The body of a small air slide holds the cylinder, carries the guide and bolts to the machine. Datums: x front face, y mid-thickness, z bottom (mm).
- Axis z=18.5: 16 mm piston seal, 6 mm rod with 6x9x2 seal. Front stop at x=10.5.
- Rear cover x=58.5–64.5, tapering from 15.9 to 16.9, O-ring at x=60.8, 17x1 circlip behind.
- Rail 9x67 on z=36, M3 at x=13, 33, 53; 20 mm carriage above z=38.
- Cross bolts, M5 or M4, at (x,z) (5,5), (5,32), (45,32).
- M4, 6 deep, y=±8.5: bottom x=12, 47; rear z=6, 31.
- M5 ports, rear at y=0 and sides at x=57: z=31 extends, z=6 retracts.
- 4 mm round switches on both sides.
- Proof 1.2 MPa; roll 3.45 N m.
- Rear face x=67, thickness under 30; 15,000 a year.

Switch grooves and guide channel run the full length, so I extrude the section in 6063-T6, 25 mm thick, and machine the rest. The bore is blind from the rear, honed and anodised. A 15° cone leads the seals in and stops the cover.

The rod hole is 6.4 mm, because the guide steers the rod. The rail's seat is 9.1 mm wide, so the rail can be pressed against one shoulder.

The z=31 ports meet a 2 mm hole from the rail seat into the rear chamber. The z=6 ports feed a 4.2 mm drilling that runs forward under the bore, through the corner without a cross bolt, to a 2 mm riser at x=12. Both 2 mm holes have seats for 3 mm sealing balls.

The tight spot is at the rear: the M4 holes have flat floors 7.05 mm deep, 0.45 mm from the side ports' threads. Both are therefore held within 0.05 mm of their place from the rear face.

The model, in build123d:

```python
"""Body."""

import math
from build123d import *

BORE_D = 16
ROD_D = 6
PITCH = {1.6: 0.35, 2: 0.4, 3: 0.5, 4: 0.7, 5: 0.8}  # ISO metric coarse
DRILL_POINT = 140
MOUTH = 0.3  # chamfer on a hole's mouth, on the radius
RUN_OUT, FLAT_RUN_OUT = 1.6, 1.5  # pitches drilled past a blind thread; less for a bottoming tap in a flat-floored hole
BODY_L, BODY_W, BODY_H = 67, 25, 42.5
AXIS_Z = 18.5
CORNER_R, BODY_EDGE = 0.4, 0.2
CHANNEL_W, CHANNEL_Z = 22, 37.5
SEAT_Z = 36  # seat of a 9 mm miniature rail
DATUM_PLAY = 0.1  # the rail lies against its seat's +y shoulder, which squares the guide to the bore, and has this room on the other side
SLOT_PITCH, SLOT_MOUTH = 14, 3.4
SLOT_D, SLOT_Y = 4.3, 9.8  # C-slot for 4 mm round cylinder switches, its inside
LINE_W, LINE_DEPTH = 0.8, 0.3  # V line along the bore's axis
MOUNT_M, MOUNT_X, MOUNT_PITCH, MOUNT_ROWS = 5, 5, 40, 27
MOUNT_CBORE_D, MOUNT_CBORE_DEPTH, MOUNT_EDGE = 7.5, 4.5, 0.2
MOUNT_MOUTH = 0.05
FIX_M, FIX_DEPTH, FIX_ACROSS = 4, 6, 17  # threads of the bottom and the rear
FOOT_X, FOOT_PITCH = 12, 35
PORT_M, PORT_ROWS, PORT_FROM_REAR, PORT_DEPTH = 5, 25, 10, 6
SIDE_PORT_DEPTH = 6.8
CROSS_D = 2.5
GALLERY_D, GALLERY_END = 4.2, 11.5
FEED_D = 2
BALL_SEAT_D = 2.95
BALL_SEAT_DEPTH = 3.2
BALL_SPOT_D, BALL_SPOT_DEPTH = 4, 0.5
FRONT_WALL = 10.5
FLOAT = 0.2  # room all round rod and piston: the ball guide alone steers them, and only their seals touch the body
GLAND_X, GLAND_D, GLAND_W = 6, 9, 2.5  # groove of a 6 x 9 x 2 U-cup
COVER_SEAT_D = 17
BORE_MOUTH_D, BORE_LEAD_ANGLE = 17.3, 15  # cone from the circlip's groove into the bore: wider than the fitted seals, and the cover's inner stop
FEED_RING_D, FEED_RING_W, FEED_RING_ANGLE = 17, 2.4, 30  # ramped ring under the feed hole, so that the piston seal goes in clear of its edge
CLIP_GROOVE_D, CLIP_GROOVE_W, CLIP_RIM = 17.8, 1.1, 1.5  # DIN 472, 17 x 1
RAIL_W = 9
RAIL_HOLES = 3
RAIL_END = 13
RAIL_PITCH = 20
GUIDE_M = 3
RAIL_THREAD = 6
MOUNT_HOLES = [(MOUNT_X, AXIS_Z - MOUNT_ROWS / 2), (MOUNT_X, AXIS_Z + MOUNT_ROWS / 2), (MOUNT_X + MOUNT_PITCH, AXIS_Z + MOUNT_ROWS / 2)]
PORT_X = BODY_L - PORT_FROM_REAR
IN_PORT_Z, OUT_PORT_Z = AXIS_Z - PORT_ROWS / 2, AXIS_Z + PORT_ROWS / 2
FOOT_HOLES = [(FOOT_X + k * FOOT_PITCH, side * FIX_ACROSS / 2) for k in (0, 1) for side in (-1, 1)]
REAR_HOLES = [(side * FIX_ACROSS / 2, z) for z in (IN_PORT_Z, OUT_PORT_Z) for side in (-1, 1)]
SLOTS = [(a * SLOT_Y, AXIS_Z + b * SLOT_PITCH / 2) for a in (-1, 1) for b in (-1, 1)]
BORE_DEPTH = BODY_L - FRONT_WALL
ROD_HOLE_D = ROD_D + 2 * FLOAT
RAIL_XS = [RAIL_END + k * RAIL_PITCH for k in range(RAIL_HOLES)]
DATUM_Y = -DATUM_PLAY / 2  # the middle of the rail's seat
SEAT_W = RAIL_W + DATUM_PLAY
DOWN = (Align.CENTER, Align.CENTER, Align.MAX)


def tap_drill(m):
    return round(m - PITCH[m], 2)


def drill_depth(m, thread_depth, flat=False):
    """Full-diameter depth of the drilled hole under a blind thread."""
    return round(thread_depth + FLAT_RUN_OUT * PITCH[m], 2) if flat else round(thread_depth + RUN_OUT * PITCH[m], 1)


def ramp(from_d, to_d, angle=BORE_LEAD_ANGLE):
    """Length of a cone between two diameters."""
    return abs(to_d - from_d) / 2 / math.tan(math.radians(angle))


def point_length(d, angle=DRILL_POINT):
    return d / 2 / math.tan(math.radians(angle / 2))


def drilled(d, depth, flat=False):
    """Feature: a blind hole at the current locations, with the drill's point."""
    Cylinder(d / 2, depth, align=DOWN, mode=Mode.SUBTRACT)
    if not flat:
        with Locations((0, 0, -depth)):
            Cone(0, d / 2, point_length(d), align=DOWN, mode=Mode.SUBTRACT)


def chamfered(d, size=MOUTH):
    """Feature: a 45 degree chamfer on the mouth of a hole."""
    Cone(d / 2, d / 2 + size, size, align=DOWN, mode=Mode.SUBTRACT)


def tapped(m, depth, through=False, flat=False):
    """Feature: a tapped hole, drawn at its major diameter."""
    drilled(m, depth, flat=True)
    chamfered(m)
    if not through:
        drilled(tap_drill(m), drill_depth(m, depth, flat), flat)


def on_faces(normal, points):
    """Locations at the points, each looking out along the normal."""
    return Locations(*[Plane(point, z_dir=normal) for point in points])


def half_section(points):
    """The sketch of half the bore's section from its (x, z) corners."""
    with BuildSketch(Plane.XZ) as section:
        Polygon(*points, align=None)
    return section.sketch


def body_section(seat_stock=0.0):
    """The extruded profile, with two sensor slots and a V line on each side and the guide channel on top."""
    with BuildSketch() as section:
        Rectangle(BODY_W, BODY_H, align=(Align.CENTER, Align.MIN))
        with Locations((0, CHANNEL_Z)):
            Rectangle(CHANNEL_W, BODY_H, align=(Align.CENTER, Align.MIN), mode=Mode.SUBTRACT)
        with Locations((0, AXIS_Z)):
            with GridLocations(2 * SLOT_Y, SLOT_PITCH, 2, 2):
                Circle(SLOT_D / 2, mode=Mode.SUBTRACT)
            with GridLocations(BODY_W, SLOT_PITCH, 2, 2):
                Rectangle(BODY_W - 2 * SLOT_Y, SLOT_MOUTH, mode=Mode.SUBTRACT)
        fillet([v for v in section.vertices() if abs(v.X) > BODY_W / 2 - 0.01 or v.Y > CHANNEL_Z - 0.01], CORNER_R)
        with Locations((-BODY_W / 2, AXIS_Z), (BODY_W / 2, AXIS_Z)):
            Polygon((-LINE_DEPTH, 0), (0, -LINE_W / 2), (LINE_DEPTH, 0), (0, LINE_W / 2), align=None, mode=Mode.SUBTRACT)
        with Locations((DATUM_Y, SEAT_Z + seat_stock)):
            Rectangle(SEAT_W - 2 * seat_stock, BODY_H, align=(Align.CENTER, Align.MIN), mode=Mode.SUBTRACT)
        if not seat_stock:
            chamfer([v for v in section.vertices() if abs(v.X - DATUM_Y) < SEAT_W / 2 + 0.01 and v.Y > SEAT_Z + 0.01], MOUTH)
    return section.sketch


def bore_outline(bore_d=BORE_D):
    """The bore's wall as (diameter, depth from the rear): rim, lead-in cone, the O-ring's land, the feed hole's ring and the piston's track."""
    mouth, near, far = CLIP_RIM + CLIP_GROOVE_W, PORT_FROM_REAR - FEED_RING_W / 2, PORT_FROM_REAR + FEED_RING_W / 2
    return [(COVER_SEAT_D + 2 * MOUTH, 0), (COVER_SEAT_D, MOUTH), (COVER_SEAT_D, CLIP_RIM), (BORE_MOUTH_D, mouth), (bore_d, mouth + ramp(BORE_MOUTH_D, bore_d)),
            (bore_d, near - ramp(bore_d, FEED_RING_D, FEED_RING_ANGLE)), (FEED_RING_D, near), (FEED_RING_D, far), (bore_d, far + ramp(FEED_RING_D, bore_d)), (bore_d, BORE_DEPTH)]


with BuildPart() as body:
    # A length of the profile, its ends and the sensor slots' mouths bevelled
    Box(BODY_L, BODY_W, BODY_H, align=(Align.MIN, Align.CENTER, Align.MIN))
    chamfer([edge for face in body.faces().filter_by(Axis.X) for edge in face.edges()], BODY_EDGE)
    extrude(Plane.YZ * body_section(), amount=BODY_L, dir=(1, 0, 0), mode=Mode.INTERSECT)
    for way, x in ((-1, 0), (1, BODY_L)):
        with on_faces((way, 0, 0), [(x, y, z) for y, z in SLOTS]):
            chamfered(SLOT_D, BODY_EDGE)

    # Blind bore from the rear, honed to Ra 0.4, with the circlip's groove
    wall = [(BODY_L - depth, AXIS_Z + d / 2) for d, depth in bore_outline()]
    revolve(half_section([(BODY_L, AXIS_Z), *wall, (FRONT_WALL, AXIS_Z)]), Axis((0, 0, AXIS_Z), (1, 0, 0)), mode=Mode.SUBTRACT)
    with on_faces((1, 0, 0), [(BODY_L, 0, AXIS_Z)]):
        with Locations((0, 0, -CLIP_RIM)):
            drilled(CLIP_GROOVE_D, CLIP_GROOVE_W, flat=True)
        with Locations((0, 0, -BORE_DEPTH)):
            chamfered(ROD_HOLE_D)

    # Rod hole and seal groove in the front wall
    with on_faces((-1, 0, 0), [(0, 0, AXIS_Z)]):
        drilled(ROD_HOLE_D, FRONT_WALL, flat=True)
        chamfered(ROD_HOLE_D)
        with Locations((0, 0, -GLAND_X)):
            drilled(GLAND_D, GLAND_W, flat=True)

    # Rear face: the two open ports, and mounting threads whose flat floors stop short of the side ports
    with on_faces((1, 0, 0), [(BODY_L, y, z) for y, z in REAR_HOLES]):
        tapped(FIX_M, FIX_DEPTH, flat=True)
    with on_faces((1, 0, 0), [(BODY_L, 0, OUT_PORT_Z)]):
        tapped(PORT_M, PORT_DEPTH)
        drilled(CROSS_D, PORT_FROM_REAR)
    with on_faces((1, 0, 0), [(BODY_L, 0, IN_PORT_Z)]):
        tapped(PORT_M, PORT_DEPTH, through=True)
        drilled(GALLERY_D, BODY_L - GALLERY_END)

    # Sides: counterbored through threads, and side ports joined by cross drillings
    for side in (-1, 1):
        with on_faces((0, side, 0), [(x, side * BODY_W / 2, z) for x, z in MOUNT_HOLES]):
            drilled(MOUNT_CBORE_D, MOUNT_CBORE_DEPTH, flat=True)
            chamfered(MOUNT_CBORE_D, MOUNT_EDGE)
            with Locations((0, 0, -MOUNT_CBORE_DEPTH)):
                drilled(MOUNT_M, BODY_W / 2, flat=True)
                chamfered(MOUNT_M, MOUNT_MOUTH)
        with on_faces((0, side, 0), [(PORT_X, side * BODY_W / 2, z) for z in (IN_PORT_Z, OUT_PORT_Z)]):
            tapped(PORT_M, SIDE_PORT_DEPTH)
            drilled(CROSS_D, BODY_W / 2, flat=True)

    # Bottom threads and rail threads
    with on_faces((0, 0, -1), [(x, y, 0) for x, y in FOOT_HOLES]):
        tapped(FIX_M, FIX_DEPTH)
    with Locations(*[(x, 0, SEAT_Z) for x in RAIL_XS]):
        tapped(GUIDE_M, RAIL_THREAD)

    # Riser into the front chamber and feed hole into the rear one, each shut by a pressed ball
    for normal, mouth in (((0, 0, -1), (FOOT_X, 0, 0)), ((0, 0, 1), (PORT_X, 0, SEAT_Z))):
        with on_faces(normal, [mouth]):
            drilled(FEED_D, abs(AXIS_Z - mouth[2]) - BORE_D / 2 + 1, flat=True)
            drilled(BALL_SEAT_D, BALL_SEAT_DEPTH)
            drilled(BALL_SPOT_D, BALL_SPOT_DEPTH, flat=True)
            with Locations((0, 0, -BALL_SPOT_DEPTH)):
                chamfered(BALL_SEAT_D)

result = body.part
```
